A floor robot charges by driving over two sprung contacts of its dock. Each needs a counterpart under the robot's plastic floor.

Datum: the centre of the seat, a raised pad on the underside, 18 x 17.6 mm.

- Two slots, 5.4 x 1.4 mm, pass through the plastic at 9.8 mm ahead of and behind the centre. The plastic is 5 mm thick from the seat to the inside.
- The dock's contact may land up to 8 mm off centre in any direction and rubs along the surface.
- Current 1.5 A at 19 V; a lead is soldered on inside.
- A metal weight hangs 11.5 mm above the seat and must not be touched.
- Floor dust and damp from mopping.
- Two in each robot, 200,000 a year.

Contact, fastening and solder tag can all be one strip of metal. It is stamped from 0.4 mm brass, which conducts, bends and solders well, and is nickel plated against damp and rubbing.

The face is 20 x 17.6 mm, so a contact 8 mm off centre still lands on it. At front and rear a tab 5 mm wide turns up through its slot. Inside, both tabs are bent outward by 3 mm, which clamps the plate without screws or glue. The lead is soldered to one of them.

The bent tabs end 5.4 mm above the seat, 6 mm short of the weight. A tab's section is 2 mm², so 1.5 A is no load for it.

A progressive die suits 200,000 a year. It leaves the tabs upright, and they are bent over once the plate is in the floor.

The model, in FreeCAD:

```python
"""Charging plate."""

import math
import FreeCAD as App
import Part
from FreeCAD import Vector

FLOOR_T = 3.5
PLATE_SIZE = 20
PLATE_T = 0.4
PLATE_TAB = 5
PLATE_SEAT = 1.5
PLATE_INSET = 1.2


def rounded(*corners):
    """A face through corners (x, y) or (x, y, radius)."""
    points = [Vector(c[0], c[1], 0) for c in corners]
    bends = []
    for i, (corner, p) in enumerate(zip(corners, points)):
        radius = corner[2] if len(corner) > 2 else 0
        if not radius:
            bends.append([p])
            continue
        a = (points[i - 1] - p).normalize()
        b = (points[(i + 1) % len(points)] - p).normalize()
        half = a.getAngle(b) / 2
        setback = radius / math.tan(half)
        middle = p + (a + b).normalize() * (radius / math.sin(half) - radius)
        bends.append([p + a * setback, middle, p + b * setback])
    edges = []
    for i, bend in enumerate(bends):
        edges.append(Part.LineSegment(bends[i - 1][-1], bend[0]).toShape())
        if len(bend) > 1:
            edges.append(Part.Arc(*bend).toShape())
    return Part.Face(Part.Wire(edges))


def rect(x0, x1, y0, y1, radius=0):
    return rounded((x0, y0, radius), (x1, y0, radius), (x1, y1, radius), (x0, y1, radius))


def across(face, x0, x1):
    """A side view (y, z), drawn out along x."""
    # a third of a turn about (1, 1, 1) takes x to y, y to z and z to x
    place = App.Placement(Vector(x0, 0, 0), App.Rotation(Vector(1, 1, 1), 120))
    return face.transformed(place.toMatrix()).extrude(Vector(x1 - x0, 0, 0))


def pad(face, z0, z1):
    return face.translated(Vector(0, 0, z0)).extrude(Vector(0, 0, z1 - z0))


bent = True

t, edge, rise, lap = PLATE_T, PLATE_SIZE / 2, PLATE_SEAT + FLOOR_T, 3
inner, outer = t, 2 * t
if bent:
    side = [(edge, -t, outer), (edge, rise, inner), (edge + lap, rise), (edge + lap, rise + t), (edge - t, rise + t, outer), (edge - t, 0, inner)]
else:
    length = rise - inner + math.pi / 2 * (inner + t / 2) + lap - inner
    side = [(edge, -t, outer), (edge, length), (edge - t, length), (edge - t, 0, inner)]

strip = across(rounded(*side, *[(-c[0], *c[1:]) for c in reversed(side)]), -PLATE_TAB / 2, PLATE_TAB / 2)
plate = strip.fuse(pad(rect(-edge, edge, -edge + PLATE_INSET, edge - PLATE_INSET, 2), -t, 0))

result = plate.removeSplitter()
Part.show(result)
```
